- Carries stator, front bearing and shaft seal of a robot joint motor; bolts to an oil-filled gearbox. 3,000 a year.
- Datum: mounting face, plus toward the gearbox, mm.
- Gearbox: 100 H7 opening; four M8 bolts on a 130 circle at 45°; face O-ring 107 × 3.
- Stator: 90 diameter, −93 to −3. Winding ends: 86 diameter, up to +15.5; a 0.35 aramid strip lies between them and the wall.
- Bearing: 62 diameter, 23 to 40. Its clamp plate, 84 diameter, sits behind; four M4 on a 73 circle at 0/90/180/270°. In front, a 35 diameter shim and a circlip go onto the shaft through the seal's seat.
- Seal: 38 diameter, 50 to 57. Gear wheel starts at 64.
- Rear housing: joint −132, spigot 94 × 7 with a 1.5 O-ring round it, M5 at (±48.5, ±23.5), 3 mm dowel at (−49, 12).
- Rating plate 53 × 25 at −108, facing −X, 53.5 out; 2.4 rivets at Y ±23.5.
- Bearing load: 3.4 kN radial, 930 N axial, both ways.
- No face-grooving tool available.

One body has to line up the stator, bearing and gearbox opening. A356 is light and carries the stator's heat outward. At 3,000 a year a gravity die pays, and a sand core gives the long room straight walls.

The barrel is 99 mm across, leaving 4.5 mm round the stator. In the nose, four pockets leave a 73 mm boss for the bearing and four 10 mm ribs for the clamp plate's screws. The bearing seat is 0.015 mm tight. The boss ends 0.2 mm short of the ring, so the plate clamps the ring and not the boss.

The flange is about 8 mm thick on two sides and 10.6 mm under the bolts, where it is spot-faced. The O-ring groove is cast with 3° walls, since we can't cut it, and its floor is lapped to seal. A flat pad carries the rating plate. The seats are turned from both ends.

The winding ends and their strip leave only 0.15 mm a side in the 87 mm room, closer than a sand core can hold. So that wall is cast 1 mm thicker from −3 to +21.2 and turned to 87 mm along with the stator's seat. A 1.5 mm round at the pilot's foot would ride on the edge of the gearbox opening and hold the faces apart, unless the opening had a 2 mm chamfer. So the foot has a turned relief instead, 2 mm wide and 0.5 mm deep, and the faces meet even if that edge is sharp.

The part in CadQuery (millimetres):

```python
"""Main housing."""

from math import cos, radians, sin, tan
import cadquery as cq

FLANGE_W, FLANGE_H, FLANGE_RIDGE, FLANGE_CORNER_D = 120, 118.5, 124, 147
FLANGE_THIN, FLANGE_THICK, FLANGE_STEP, FLANGE_STEP_D = 7.5, 11, 14, 108
BOLT_CIRCLE, BOLT_D, BOLT_SEAT_D, BOLT_SEAT_AT = 130, 10, 18, -10.6
PILOT_D, PILOT_L, PILOT_FOOT_R, FLANGE_CHAMFER = 100, 11, 0.4, 0.6
PILOT_RELIEF_W, PILOT_RELIEF_DEEP = 2, 0.5  # deeper than the foot's round, so that the edge of the gearbox opening clears it
NOSE_D, NOSE_L, NOSE_R, NOSE_DRAFT = 99.4, 60, 6, 1
FACE_RING_D = 107
FACE_GROOVE_W = 4
FACE_GROOVE_DEEP = 2.3
LEAD_IN = 0.5
BARREL_D, COLLAR_D, COLLAR_L, COLLAR_SLOPE = 99, 106, 7, 4.5
JOINT_AT = -132
PAD_TOP, PAD_W, PAD_END_AT, PAD_DRAFT, PAD_SLOPE = 53.5, 57.5, -94, 3, 18
RIB_W = 10
HOUSING_SCREWS = [(sx * 48.5, sy * 23.5) for sx in (-1, 1) for sy in (-1, 1)]
HOUSING_THREAD_L = 12
DOWEL_XY, DOWEL_D, DOWEL_L = (-49, 12), 3, 10
SPIGOT_D = 94
SPIGOT_L = 7
PLATE_AT = -108
RIVET_PITCH = 47
RIVET_D = 2.4
RIVET_HOLE_L = 8
SEAL_D = 38
SEAL_AT = 50
SEAL_LIP_D, SEAL_LIP_AT, BEARING_RELIEF_D = 35.5, 48, 54
FRONT_BEARING, FRONT_BEARING_AT = (25, 62, 17), 23  # ISO 15 size 6305
RING_PROUD = 0.2  # +-0.05: even the narrowest outer ring stands proud of its boss, so that the retainer clamps it
BOSS_D, BOSS_AT = 73, FRONT_BEARING_AT + RING_PROUD
NOSE_ROOM_D, NOSE_FLOOR_AT, NOSE_RIBS, NOSE_RIB_T = 87, 50, 4, 10
NOSE_STOCK = 1  # cast on the wall round the winding ends, which is turned: they and their strip leave 0.15 a side
RETAINER_D = 84
RETAINER_PILOT_L = 2
RETAINER_CIRCLE = 73
RETAINER_THREAD_L = 14
RETAINER_ANGLES = [k * 360 / NOSE_RIBS for k in range(NOSE_RIBS)]
STATOR_D = 90
STACK_FRONT_AT = -3
SEAT_TIGHT = 0.015


def polar(r, angle):
    return r * cos(radians(angle)), r * sin(radians(angle))


def turned(points, radii=None):
    """A solid of revolution about Z from (radius, z) corners; radii rounds corners by their number."""
    section = cq.Sketch().polygon([*points, points[0]])
    for k, r in (radii or {}).items():
        section = section.vertices(cq.NearestToPointSelector((*points[k], 0))).fillet(r).reset()
    return cq.Workplane("XZ").placeSketch(section).revolve(360, (0, 0, 0), (0, 1, 0))


def drilled(d, depth, thread=0, thread_depth=0, mouth=0.3):
    """A blind hole from z = 0 toward +Z with the drill's point; a thread stands at its major diameter."""
    top = max(d, thread) / 2
    steps = [(top, thread_depth), (d / 2, thread_depth)] if thread else []
    return turned([(0, 0), (top + mouth, 0), *([(top, mouth)] if mouth else []), *steps, (d / 2, depth), (0, depth + d / 2 / tan(radians(70)))])


def pad(side, y0, y1):
    """A raised pad or rib on the barrel, drafted toward its top, with a sloping front and rounded edges."""
    deep = 22
    wider, longer = deep * tan(radians(PAD_DRAFT)), deep * tan(radians(PAD_SLOPE))
    back = JOINT_AT - 6
    middle, end = (y0 + y1) / 2, PAD_END_AT + longer
    return (
        cq.Workplane("YZ", origin=(side * PAD_TOP, 0, 0))
        .moveTo(middle, (back + PAD_END_AT) / 2)
        .rect(y1 - y0, PAD_END_AT - back)
        .workplane(offset=-side * deep)
        .moveTo(middle, (back + end) / 2)
        .rect(y1 - y0 + 2 * wider, end - back)
        .loft(ruled=True)
        .edges()
        .filter(lambda e: e.Center().z > back + 1 and abs(e.Center().x) > PAD_TOP - deep + 1)
        .fillet(2)
    )


def with_foot(body, raised, r):
    """The body with a raised pad or rib added, and a fillet where the two meet."""

    def at_foot(e):
        middle = e.positionAt(0.5)
        if middle.z <= JOINT_AT - 5:
            return False
        point = cq.Vertex.makeVertex(*middle.toTuple())
        return all(point.distance(s.val()) < 0.01 for s in (raised, body))

    return body.union(raised).edges().filter(at_foot).fillet(r)


def flange():
    """The flange: thin along the pad sides, thick under the bolts and along the parting, with a step round the barrel."""
    r, out = BARREL_D / 2, FLANGE_CORNER_D / 2 + 12
    w, h = FLANGE_W / 2, FLANGE_H / 2
    outline = (
        cq.Workplane("XY")
        .polyline([(w, h), (0, FLANGE_RIDGE / 2), (-w, h), (-w, -h), (0, -FLANGE_RIDGE / 2), (w, -h)])
        .close()
        .extrude(-20)
    )
    thin = (
        turned([(r - 3, 0), (out, 0), (out, 0.5 - FLANGE_THIN), (r, -FLANGE_THIN - 1), (r - 3, -FLANGE_THIN - 1.1)])
        .intersect(outline)
        .edges()
        .filter(lambda e: abs(abs(e.Center().x) - w) < 0.01 and e.Center().z < 1 - FLANGE_THIN and e.Length() > 50)
        .fillet(1.5)
    )
    step = FLANGE_STEP_D / 2
    part = (
        turned([(r - 2, -1), (out, -1), (out, 0.3 - FLANGE_THICK), (step + 0.5, -FLANGE_THICK - 1), (step - 0.3, 0.3 - FLANGE_STEP), (r + 0.4, -FLANGE_STEP),
                (r - 0.5, -FLANGE_STEP - 3), (r - 2, -FLANGE_STEP - 3)], {3: 0.8, 4: 1.2, 5: 1.8})
        .intersect(outline)
        .edges()
        .filter(lambda e: abs(e.Center().y) > h and e.Center().z < 1 - FLANGE_THICK and 50 < e.Length() < 70)
        .fillet(1.5)
    )
    for side in (-1, 1):
        upper, lower = (
            [(side * x, y) for x, y in ((32, -6 - grow), (70, -63 - grow), (70, 63 + grow), (32, 6 + grow))][::side]
            for grow in (-3, 6)
        )
        recess = (
            cq.Workplane("XY", origin=(0, 0, -5))
            .polyline(upper).close()
            .workplane(offset=-15)
            .polyline(lower).close()
            .loft(ruled=True)
        )
        part = part.cut(recess)
    part = part.union(thin).intersect(cq.Workplane("XY").circle(FLANGE_CORNER_D / 2).extrude(-20))
    # Blend from the barrel into the thin part and the step
    part = part.union(turned([(r - 1, -FLANGE_THIN), (r + 3.5, -FLANGE_THIN), (r + 3.5, -FLANGE_THIN - 0.8), (r, -FLANGE_THIN - 1.1),
                              (r, -FLANGE_THIN - 5), (r - 1, -FLANGE_THIN - 5)], {3: 3}))
    # Blends along the slopes of the four bolt pads
    return (
        part.faces()
        .filter(lambda f: f.geomType() == "BSPLINE" and f.Area() > 110 and abs(f.normalAt().z) < 0.8 and abs(f.normalAt().x) > 0.3)
        .edges()
        .filter(lambda e: e.Length() > 10)
        .fillet(1.5)
    )


def housing_skin():
    """The outside of the main housing as one solid body: nose, flange, barrel, collar, plate pad and two ribs."""
    r, collar = BARREL_D / 2, COLLAR_D / 2
    nose_end = NOSE_D / 2 - (NOSE_L - PILOT_L) * tan(radians(NOSE_DRAFT))
    part = turned([(0, JOINT_AT - 12), (r, JOINT_AT - 12), (r, -2), (0, -2)]).rotate((0, 0, 0), (0, 0, 1), 90)
    for y in (PAD_W / 2 - RIB_W, -PAD_W / 2):
        part = with_foot(part, pad(1, y, y + RIB_W), 3)
    slope_end = JOINT_AT + COLLAR_L + COLLAR_SLOPE
    part = part.union(
        turned([(0, JOINT_AT - 12), (collar, JOINT_AT - 12), (collar, JOINT_AT + COLLAR_L), (r, slope_end), (r, slope_end + 3), (0, slope_end + 3)], {2: 3, 3: 4})
        .rotate((0, 0, 0), (0, 0, 1), 90)
    )
    part = with_foot(part, pad(-1, -PAD_W / 2, PAD_W / 2), 2.5)
    part = part.cut(cq.Workplane("XY", origin=(0, 0, JOINT_AT)).rect(200, 200).extrude(-20))
    part = part.union(flange())
    pilot, relief = PILOT_D / 2, PILOT_D / 2 - PILOT_RELIEF_DEEP
    return part.union(
        turned([(0, -3), (pilot + 2.5, -3), (pilot + 2.5, 0), (relief, 0), (relief, PILOT_RELIEF_W), (pilot, PILOT_RELIEF_W), (pilot, PILOT_L - 0.5),
                (NOSE_D / 2, PILOT_L), (nose_end, NOSE_L), (0, NOSE_L)], {3: PILOT_FOOT_R, 8: NOSE_R})
    )


def housing_room():
    """The cored room of the main housing. Four pockets leave the front bearing's boss, and the ribs that take the retainer's screws."""
    r, end = NOSE_ROOM_D / 2, BOSS_AT - RETAINER_PILOT_L
    pockets = (
        cq.Sketch()
        .circle(r)
        .circle(BOSS_D / 2, mode="s")
        .parray(RETAINER_CIRCLE / 2, 0, 360, NOSE_RIBS)
        .rect(2 * (NOSE_ROOM_D - BOSS_D), NOSE_RIB_T, mode="s")
        .reset()
        .vertices()
        .fillet(3)
        .reset()
    )
    back = JOINT_AT - 3
    return (
        cq.Workplane("XY", origin=(0, 0, end))
        .placeSketch(pockets)
        .extrude(NOSE_FLOOR_AT - end)
        .faces(">Z")
        .edges()
        .fillet(2.5)
        .union(cq.Workplane("XY", origin=(0, 0, STACK_FRONT_AT)).circle(r - NOSE_STOCK).extrude(end - STACK_FRONT_AT))
        .union(cq.Workplane("XY", origin=(0, 0, back)).circle(r).extrude(STACK_FRONT_AT - back))
    )


def face_groove():
    """The O-ring's groove. The flange is faced to 2.3 +-0.1 above its lapped floor: the ring is squeezed 20 to 27%, and fills 80% at most."""
    # It is cast with drafted walls, since the shop has no face-grooving tool and no mill reaches it beside the nose
    lean, inner = tan(radians(3)), FACE_RING_D / 2 + 0.3  # the ring is stretched onto the inner wall
    outer, top = inner + FACE_GROOVE_W, FACE_GROOVE_DEEP
    return turned([(inner, -FACE_GROOVE_DEEP), (outer, -FACE_GROOVE_DEEP), (outer + top * lean, 0), (inner - top * lean, 0)], {0: 0.5, 1: 0.5})


STATOR_SEAT_D, RETAINER_SEAT_D = STATOR_D + 0.05, RETAINER_D + 0.3
FRONT_SEAT_D = FRONT_BEARING[1] - SEAT_TIGHT
FRONT_STOP_AT = FRONT_BEARING_AT + FRONT_BEARING[2]
SPIGOT_SEAT_AT = JOINT_AT + SPIGOT_L + 0.5

stator, seat, c = STATOR_SEAT_D / 2, FRONT_SEAT_D / 2, LEAD_IN
part = housing_skin().cut(housing_room())
# Spigot seat with the O-ring's lead-in, the stator seat, and the wall round the winding ends
room, top = NOSE_ROOM_D / 2, BOSS_AT - RETAINER_PILOT_L
part = part.cut(
    turned([(0, JOINT_AT), (SPIGOT_D / 2 + 0.6, JOINT_AT), (SPIGOT_D / 2, JOINT_AT + 1.5), (SPIGOT_D / 2, SPIGOT_SEAT_AT), (stator + 1, SPIGOT_SEAT_AT),
            (stator, SPIGOT_SEAT_AT + 1), (stator, STACK_FRONT_AT), (room, STACK_FRONT_AT), (room, top), (0, top)])
)
# The retainer's pilot, bearing seat, room for the circlip, and seal seat
pilot = RETAINER_SEAT_D / 2
part = part.cut(
    turned([(0, top), (pilot + c, top), (pilot, top + c), (pilot, BOSS_AT), (seat + c, BOSS_AT), (seat, BOSS_AT + c), (seat, FRONT_STOP_AT),
            (BEARING_RELIEF_D / 2, FRONT_STOP_AT), (BEARING_RELIEF_D / 2, SEAL_LIP_AT), (SEAL_LIP_D / 2, SEAL_LIP_AT), (SEAL_LIP_D / 2, SEAL_AT),
            (SEAL_D / 2, SEAL_AT), (SEAL_D / 2, NOSE_L - 1.5), (SEAL_D / 2 + 0.9, NOSE_L), (0, NOSE_L)])
)
for a in RETAINER_ANGLES:
    part = part.cut(drilled(3.3, RETAINER_THREAD_L + 2.5, 4, RETAINER_THREAD_L, 0).translate((*polar(RETAINER_CIRCLE / 2, a), BOSS_AT)))
part = part.cut(face_groove())
part = (
    part.edges()
    .filter(lambda e: e.geomType() == "CIRCLE" and abs(e.radius() - FLANGE_CORNER_D / 2) < 0.01 and abs(e.Center().z) < 0.01)
    .chamfer(FLANGE_CHAMFER)
)
bolts = cq.Workplane("XY", origin=(0, 0, BOLT_SEAT_AT - 15)).polarArray(BOLT_CIRCLE / 2, 45, 360, 4)
part = part.cut(bolts.circle(BOLT_D / 2).extrude(30))
bolt_seats = cq.Workplane("XY", origin=(0, 0, BOLT_SEAT_AT - 5)).polarArray(BOLT_CIRCLE / 2, 45, 360, 4)
part = part.cut(bolt_seats.circle(BOLT_SEAT_D / 2).extrude(5))
for x, y in HOUSING_SCREWS:
    part = part.cut(drilled(4.2, HOUSING_THREAD_L + 3, 5, HOUSING_THREAD_L).translate((x, y, JOINT_AT)))
part = part.cut(drilled(DOWEL_D - 0.01, DOWEL_L * 0.6 + 1).translate((*DOWEL_XY, JOINT_AT)))
for y in (-RIVET_PITCH / 2, RIVET_PITCH / 2):
    part = part.cut(drilled(RIVET_D, RIVET_HOLE_L, mouth=0).rotate((0, 0, 0), (0, 1, 0), 90).translate((-PAD_TOP, y, PLATE_AT)))

result = cq.Workplane(obj=part.val().fix())
```
